- Carries a bending blade on the end of a hollow rotor, which swings it 77 degrees and back.
- Datum: the rotor's axis (radius r) and its end face (z = 0, outward positive).
- Rotor: bore 75, flange 112. A radial recess 26.1 wide and 3 deep crosses the face, with two M4 threads at r 47, 7 either side of the middle plane.
- Blade: its shank is 4 thick and centred on that plane, from z 11 to 39, with its outer end at r 40. Its tip reaches in to r 3. Two 4.5 holes lie at r 35.2, at z 17 and 33.
- Blades wear and must come off without disturbing the holder.
- A fixed track runs through the bore: stay outside r 27. Outward there is room to r 62, and to z 45.
- Load: under 1 N m in work. If the blade jams, 19.4 N m about the axis on the bending stroke and 22.5 N m on the return.
- 10 a year.

The blade hangs up to 39 mm in front of the rotor, so I want one stiff block between them. It is milled from C45, which holds small threads through repeated blade changes.

From the side it is an L. The foot is 11 thick, 26 wide and reaches from r 28 to 56. It sits 3 mm deep in the rotor's recess with 0.05 play a side, so in a jam the torque falls on the recess walls. The jam also tips the block sideways, as its force acts about 27 mm in front of the recess, and only the two M4 screws hold that. They must be class 12.9: tightened to 6.5 kN each, they hold 13 kN x 13 mm = 169 N m, or 6.3 kN on the blade. A jam within 4 mm of the axis, at the blade's very tip, can give more, so check these screws after a jam. The recess is weaker still. At r 3 the 22.5 N m make 7.5 kN, which twists the foot in it with 7.5 kN x 44 mm = 330 N m. The walls touch the foot over 18.5 mm, 3 deep. At 400 MPa each half bears 11.1 kN, 9.25 mm apart, so they hold only 103 N m, and as drawn a jam at the tip crushes them. The rotor's drive must be limited to 5 N m: that gives 1.67 kN and 73 N m there, and is still five times what the work takes. The arm is 12 thick and ends at r 40, level with the blade, which leaves the foot's screws open to a key.

A 4.1 slot splits the arm into two cheeks. Two M4 screws pass through one cheek and the blade into threads in the other, and pinch the blade between them. The slot runs 2 mm past the shank, so its R2 corners don't hold the blade off its seat. The inner edges have 3 mm bevels.

The part in CadQuery (millimetres):

```python
"""Blade holder.

The sizes below run from the rotor's axis: y outward along the radius, z toward the rotor, whose end face is z = -22.
The finished solid has its own origin at r 42, level with the arm's free end; the rotor's end face is z = 39 there.
"""

import cadquery as cq


def both(half, middle=0):
    return middle - half, middle + half


PITCH = {4: 0.7}
CLEARANCE = {4: 4.5}
COUNTERBORE = {4: 8}
STEP = 50
HEAD_OFFSET = 97
BEARING_W = 24
ROTOR_FLANGE_T = 10
ROTOR_BACK = -BEARING_W / 2 - ROTOR_FLANGE_T
BLADE_T = 4
BLADE_Y, BLADE_Z = (2, 40), both(14, STEP - HEAD_OFFSET)
KEY_DEPTH = 3
HOLDER = both(13), (28, 56), (BLADE_Z[0], ROTOR_BACK + KEY_DEPTH)
HOLDER_FOOT_T, HOLDER_CORNER = 11, 3
HOLDER_SCREWS = [(x, 47) for x in both(7)]
BLADE_SCREWS = [(35.2, z) for z in both(8, sum(BLADE_Z) / 2)]
BLADE_SCREW_LENGTH = 20

slot_x = 0

(x0, x1), (y0, y1), (z0, z1) = HOLDER
left, right = both(BLADE_T / 2 + 0.05, slot_x)
foot_z = z1 - HOLDER_FOOT_T

holder = (
    cq.Workplane("YZ", origin=(x0, 0, 0))
    .polyline([(y0, z0), (BLADE_Y[1], z0), (BLADE_Y[1], foot_z), (y1, foot_z), (y1, z1), (y0, z1)])
    .close()
    .extrude(x1 - x0)
    .edges("|Z and <Y")
    .chamfer(HOLDER_CORNER)
)

# the blade's slot
slot = (
    cq.Workplane("XY")
    .box(right - left, BLADE_Y[1] - y0, BLADE_Z[1] + 2 - z0, centered=False)
    .edges("|Y and >Z")
    .fillet(2)
    .translate((left, y0, z0))
)
holder = holder.cut(slot)

holder_holes = (
    cq.Workplane("XY", origin=(0, 0, foot_z))
    .pushPoints(HOLDER_SCREWS)
    .circle(CLEARANCE[4] / 2)
    .extrude(HOLDER_FOOT_T)
)
holder = holder.cut(holder_holes)

# The blade's screws: heads sunk in the left side, threads in the right
blade_screws = cq.Workplane("YZ", origin=(x0 + 4.5, 0, 0)).pushPoints(BLADE_SCREWS)
holder = (
    holder
    .cut(blade_screws.circle(COUNTERBORE[4] / 2).extrude(-5))
    .cut(blade_screws.circle(CLEARANCE[4] / 2).extrude(8 + slot_x))
    # Three and a half pitches deeper than the screw goes
    .cut(blade_screws.circle(4 / 2).extrude(BLADE_SCREW_LENGTH + 3.5 * PITCH[4]))
)

# The piece's own origin is the middle of its underside
result = holder.translate((0, -(y0 + y1) / 2, -z0))
```
